Fourteen magnets, each 18 x 7.3 x 1.3 mm and giving 0.98 T in the air gap, are glued inside this turning ring of a drone motor, which closes their magnetic path and holds them at 9,500 rpm; 1,600 are needed a year. With z = 0 on the motor's mounting face, the magnets lie from z = 11 to 29 with their backs at 22.67 mm radius, a cap with a 45.48 mm spigot presses in from above to a shoulder at z = 31, and fixed wires pass below at up to z = 4. The ring may be up to 52 mm across and must leave a place for balancing putty.

The wall has to carry half of each magnet's flux to its neighbour. With 1.8 mm of steel over the ring's 23 mm length that is 0.98 T x 3.65 x 18 / (1.8 x 23), about 1.6 T. A 1.3 mm wall would reach 2.2 T and saturate. Mild steel S235 carries flux well, which aluminium or austenitic stainless would not.

The bore is 45.4 mm, for a thin glue line behind the magnets and a press fit on the spigot, so the outside comes to 49 mm. The ring runs from z = 8 to 31. Its 3 mm skirt below the magnets takes the putty and clears the wires by 4 mm.

It is turned inside and out from tube in one chucking, so bore and outside run true, and then coated with the bore masked: a coat there would fill the 0.03 mm glue line, tighten the press fit and leave the magnets held by paint. A 0.6 mm chamfer at the mouth leads the magnets in.

The part in CadQuery (millimetres):

```python
"""Flux ring."""

import cadquery as cq

LEAD_IN = 0.3
RING_D, RING_BORE, RING_Z, RING_H = 49, 45.4, 8, 23  # the wall carries the magnets' flux below the steel's knee
RING_MOUTH = 0.6  # leads the magnets in

tube = (
    cq.Workplane("XY", origin=(0, 0, RING_Z))
    .circle(RING_D / 2)
    .circle(RING_BORE / 2)
    .extrude(RING_H)
    .faces(">Z")
    .edges()
    .chamfer(LEAD_IN)
    .faces("<Z")
    .edges(cq.selectors.RadiusNthSelector(1))
    .chamfer(LEAD_IN)
    .faces("<Z")
    .edges(cq.selectors.RadiusNthSelector(0))
    .chamfer(RING_MOUTH)
)

result = tube
```
